- Hinges a pull-and-push rod to the forked tail of a leaf spring in a prosthetic foot.
- Datum: hinge axis; x to the toe, z up.
- Spring: carbon epoxy under a clear coat, 54 mm wide, 7.6 mm thick, underside at z = -6.9, ending at x = -5.5. Its slot is 22.6 mm wide there. The corners of its two prongs are cut off by 3 mm, and their lower edges along the slot and the tail are chamfered 1.2 mm. Holes for M6 screws from above at x = 4.5, y = ±19, which reach 6.8 mm below the underside.
- Rod: comes from above, nearly square to the spring. Its eye is a 24 mm ball with flats 9 mm apart, and with washers it fills 14 mm. It has to go in together with its bearing.
- Pin: 8 mm, 22 mm long, to be oiled in place.
- Another blade lies below, with its top face at z = -29 to -27.
- Forces: 2.1 kN up and 1 kN down in each step; 6.3 kN up once.
- Yearly need: 10.

The larger force pulls up, so the holder sits under the spring and that pull presses it against the prongs. The M6 screws only have to take the 1 kN push. Their threads run through the full 6.6 mm floor.

It is milled from a 7075 block, 26 × 54 × 22 mm, and anodised: with the spring's clear coat this keeps the carbon off the aluminium, which would corrode in the wet. Two 4 mm cheeks stand up through the spring's slot with 0.3 mm to spare each side. They are as wide as the pin is long, so the prongs keep the pin in without a clip. Its pressure is 33 MPa (2,100 N / (2 × 4 × 8 mm)).

The 14 mm fork is open at the top and rear. Ahead of the eye a 3 mm wall of full height ties the cheeks together. Under the eye only a 2 mm web remains, with a 10 mm hole that clears the ball and drains the fork. The cheeks rise from the seats with R 1.5, and a 1.5 mm hole in each leads oil to the pin.

CAD program (CadQuery, mm):

```python
"""Spring holder."""

import cadquery as cq

LEAD_IN = 0.4
MID_WIDTH = 54
MID_T = 7.6
MID_TOP = 0.7
MID_UNDER = MID_TOP - MID_T
TAIL_SCREWS = [(4.5, -19), (4.5, 19)]
FORK_GAP = 14
PIN_D = 8
HOLDER_REAR, HOLDER_FRONT, HOLDER_BOTTOM, HOLDER_TOP = -10.5, 15.5, -13.5, 8.5
HOLDER_WALL, HOLDER_WEB, HOLDER_ROUND, HOLDER_CORNER = 4.5, 2, 5, 3
CHEEKS_W, HOLDER_FILLET = 22, 3.2
HOLDER_ROOT_R = 1.5  # where cheeks and rear wall rise from the seats of the prongs
OIL_HOLE_D, OIL_HOLE_X, OIL_HOLES_Y = 1.5, 1.5, [side * (CHEEKS_W + FORK_GAP) / 4 for side in (-1, 1)]  # in the top of each cheek, down to the pin
BRIDGE_REAR = 12.5  # ahead of the eye a wall of full height ties the cheeks together: 2.1 kN give 50 MPa in it and in the web
WEB_HOLE_D = 10  # clears the eye and drains the fork


def symmetric(side):
    """An outline that is symmetric about the x axis, from the corners (x, y) of its left side, rear to front."""
    return [*((x, -y) for x, y in side), *side[::-1]]


def lead_in(d):
    """The room of the chamfer at the mouth of a bore that goes down from the origin."""
    return cq.Solid.makeCone(
        d / 2 + 3 * LEAD_IN, d / 2 - LEAD_IN, 4 * LEAD_IN, cq.Vector(0, 0, 2 * LEAD_IN), cq.Vector(0, 0, -1)
    )


half, wall, c = MID_WIDTH / 2, HOLDER_REAR + HOLDER_WALL, HOLDER_CORNER

floor = (
    cq.Workplane("XY", origin=(0, 0, HOLDER_BOTTOM))
    .polyline(symmetric([(HOLDER_REAR, half), (HOLDER_FRONT - c, half), (HOLDER_FRONT, half - c)]))
    .close()
    .extrude(MID_UNDER - HOLDER_BOTTOM)
)

# rear wall and cheeks
cheeks = (
    cq.Workplane("XY", origin=(0, 0, MID_UNDER))
    .polyline(symmetric([(HOLDER_REAR, half), (wall, half), (wall, CHEEKS_W / 2), (HOLDER_FRONT, CHEEKS_W / 2)]))
    .close()
    .extrude(HOLDER_TOP - MID_UNDER)
    .edges(
        cq.selectors.BoxSelector(
            (wall - 1, -CHEEKS_W / 2 - 1, MID_UNDER), (wall + 1, CHEEKS_W / 2 + 1, HOLDER_TOP)
        )
    )
    .fillet(HOLDER_FILLET)
)

# fork for the rod's eye, open at the rear
fork = (
    cq.Workplane("XY")
    .box(MID_WIDTH, FORK_GAP, HOLDER_TOP - HOLDER_BOTTOM, centered=(False, True, False))
    .translate((BRIDGE_REAR - MID_WIDTH, 0, HOLDER_BOTTOM + HOLDER_WEB))
    .edges("|Z and >X")
    .fillet(HOLDER_FILLET)
)

pin_mouth = cq.Plane.named("XZ", origin=(0, -CHEEKS_W / 2, 0))

holder = (
    floor.union(cheeks)
    .edges(
        cq.selectors.BoxSelector(
            (HOLDER_REAR, 1 - half, MID_UNDER - 0.1), (HOLDER_FRONT - c, half - 1, MID_UNDER + 0.1)
        )
    )
    .fillet(HOLDER_ROOT_R)
    .edges("|X and >Z and (<Y or >Y)")
    .fillet(HOLDER_ROUND)
    .cut(fork)
    .cut(cq.Workplane("XZ").circle(PIN_D / 2).extrude(MID_WIDTH, both=True))
    .cut(cq.Workplane(obj=lead_in(PIN_D).moved(pin_mouth.location)))
)

holder = (
    holder.copyWorkplane(cq.Workplane("XY", origin=(0, 0, MID_UNDER)))
    .pushPoints(TAIL_SCREWS)
    .hole(6)
    .copyWorkplane(cq.Workplane("XY", origin=(0, 0, HOLDER_TOP)))
    .pushPoints([(OIL_HOLE_X, y) for y in OIL_HOLES_Y])
    .hole(OIL_HOLE_D, HOLDER_TOP)
    .copyWorkplane(cq.Workplane("XY", origin=(0, 0, HOLDER_BOTTOM + HOLDER_WEB)))
    .pushPoints([(0, 0)])
    .hole(WEB_HOLE_D, HOLDER_WEB)
)

result = holder
```
